A pinion sits on a servo motor's 19 mm shaft inside a gear case, and this part keeps it clamped there. The pinion's end face stands 1 mm proud of the shaft end. Its bore is 19 mm, and its keyway reaches 12.3 mm from the axis. An M6 button head screw, with a head 10.5 mm across and 3.3 mm high, goes into the shaft's centre thread and is tightened to 6 kN. From the pinion's face to the next wall there is 9 mm, for this part and the screw head together, within a 36 mm circle. It runs at up to 3,300 rpm in grease. We need 80 a year.

The part must bridge a 19 mm bore and press only on the pinion, so it is a flat disc with a 6.6 mm hole. At 25 mm across it bears on a ring about 2.4 mm wide round the bore, and closes most of the keyway.

Thickness comes from bending. The screw presses at a mean radius of about 4.3 mm and the pinion supports at about 11 mm. Across a diameter that gives 6,000 / π × 6.7 = 12,800 N mm. On a section 18.4 mm wide and 4 mm thick this is about 260 MPa, which C45 bears. At 3 mm it would be about 460 MPa, and the disc would dish. With the 3.3 mm head, 4 mm uses 7.3 of the 9 mm available.

It is turned from bar, drilled and parted off, with 0.3 mm chamfers, then blackened. Being round, it stays balanced.

The part in build123d (millimetres):

```python
"""End washer."""

import math
from collections import namedtuple
from build123d import *

Z = Vector(0, 0, 1)
Thread = namedtuple("Thread", "pitch clear head key")
THREADS = {2.5: Thread(0.45, 2.9, 4.5, 2), 3: Thread(0.5, 3.4, 5.5, 2.5), 4: Thread(0.7, 4.5, 7, 3), 5: Thread(0.8, 5.5, 8.5, 4),
           6: Thread(1, 6.6, 10, 5), 8: Thread(1.25, 9, 13, 6), 10: Thread(1.5, 11, 16, 8), 12: Thread(1.75, 13.5, 18, 10),
           20: Thread(1.5, 20.5, 30, 10)}
PIN_SLOT = 1
SHAFT_COLLAR = (25, 3)
END_WASHER_T = 4
END_SCREW = (6, 16)


def lift(at, z):
    return at * Pos(0, 0, z)


HERE = Location()


def spun(outline, at=HERE):
    """The solid of revolution of a closed outline of (radius, z)."""
    return Solid.revolve(Face(Wire.make_polygon([(r, 0, z) for r, z in outline])), 360, Axis.Z).moved(at * Rot(0, 0, 37))


def prism(outline, z0, z1, at=HERE):
    wire = outline if isinstance(outline, Wire) else Wire.make_polygon(outline)
    return Solid.extrude(Face(wire), Z * (z1 - z0)).moved(lift(at, z0))


def hull(circles, inset=0):
    """The outline that wraps circles (x, y, r), listed anticlockwise."""
    normals = [math.atan2(b[1] - a[1], b[0] - a[0]) - math.acos((a[2] - b[2]) / math.dist(a[:2], b[:2]))
               for a, b in zip(circles, (*circles[1:], circles[0]))]
    arcs = []
    for (x, y, r), start, end in zip(circles, (normals[-1], *normals), normals):
        turns = [start + f * ((end - start) % math.tau) for f in (0, 0.5, 1)]
        arcs.append([(x + (r - inset) * math.cos(t), y + (r - inset) * math.sin(t)) for t in turns])
    return Wire([e for a, b in zip(arcs, (*arcs[1:], arcs[0])) for e in (Edge.make_three_point_arc(*a), Edge.make_line(a[2], b[0]))])


Cut = namedtuple("Cut", "kind at d depth more", defaults=(0, 0, None))


def drilled(places, d, depth):
    return [Cut("drill", at, d, depth) for at in places]


def slot_outline(width):
    return hull([(side * PIN_SLOT / 2, 0, width / 2) for side in (1, -1)])


def pilot_hole(cut):
    """Diameter and full-diameter depth of the drill that goes before a tap or reamer."""
    if cut.kind == "tap":
        pitch = THREADS[cut.d].pitch
        return round(cut.d - pitch, 2), cut.depth + (3.6 if cut.more else 2) * pitch
    return cut.d - 0.2, cut.depth + (2 if cut.more else 1)


def full_depth(cut):
    """How far a tap or reamer goes: past the far side of a through hole."""
    return cut.depth + cut.more * (2 * THREADS[cut.d].pitch if cut.kind == "tap" else 1.2)


def cutter(cut):
    kind, at, d, depth, more = cut
    if kind == "face" and isinstance(d, tuple):
        return prism([(d[0], d[1]), (d[2], d[1]), (d[2], d[3]), (d[0], d[3])], 0, depth, at)
    if kind == "slot":
        return prism(slot_outline(d), -depth, 0.1, at)
    r = d / 2
    if kind == "ring":
        return spun([(more / 2, 0), (r, 0), (r, depth), (more / 2, depth)], at)
    if kind == "face":
        outline = [(r, depth), (r, 0)]
    elif kind == "back":
        outline = [(r, 0), (r, -depth)]
    elif kind == "bore" and more[1]:
        outline = [(r + more[1] + 0.1, 0.1), (r, -more[1]), (r, -depth)]
    elif kind in ("tap", "ream"):
        core, deep = pilot_hole(cut)
        full = full_depth(cut)
        return spun([(0, 0.1), (r, 0.1), (r, -full), (core / 2, -full), (core / 2, -deep), (0, -deep - 0.18 * core)], at)
    else:
        outline = [(r, 0.1), (r, -depth - (0.3 if kind == "drill" else 0))]
    return spun([(0, outline[0][1]), *outline, (0, outline[-1][1])], at)


def machine(cuts):
    add([cutter(cut) for cut in cuts], mode=Mode.SUBTRACT)


Turned = namedtuple("Turned", "outside inside cuts edge", defaults=((), (), 0.3))


def contour(steps, sign, edge):
    """The (radius, z) line of the steps, with every outer corner chamfered; sign is 1 outside and -1 inside."""
    ends = [[v / 2 for v in (d if isinstance(d, tuple) else (d, d))] for d, _, _ in steps]
    line = []
    for k, ((r0, r1), (_, z0, z1)) in enumerate(zip(ends, steps)):
        low = r0 == r1 and (k == 0 or sign * (r0 - ends[k - 1][1]) > edge + 0.1)
        high = r0 == r1 and (k == len(steps) - 1 or sign * (r1 - ends[k + 1][0]) > edge + 0.1)
        line += [(r0 - sign * edge, z0), (r0, z0 + edge)] if low else [(r0, z0)]
        line += [(r1, z1 - edge), (r1 - sign * edge, z1)] if high else [(r1, z1)]
    return [p for p, q in zip(line, [None, *line]) if p != q]


END_WASHER = Turned([(SHAFT_COLLAR[0], 0, END_WASHER_T)], (), drilled([Pos(0, 0, END_WASHER_T)], THREADS[END_SCREW[0]].clear, END_WASHER_T))
t = END_WASHER

inside = contour(t.inside, -1, t.edge) if t.inside else [(0, t.outside[0][1]), (0, t.outside[-1][2])]
with BuildPart() as piece:
    with BuildSketch(Plane.XZ):
        Polygon(*contour(t.outside, 1, t.edge), *inside[::-1], align=None)
    revolve(axis=Axis.Z)
    if t.cuts:
        machine(t.cuts)

result = piece.part
```
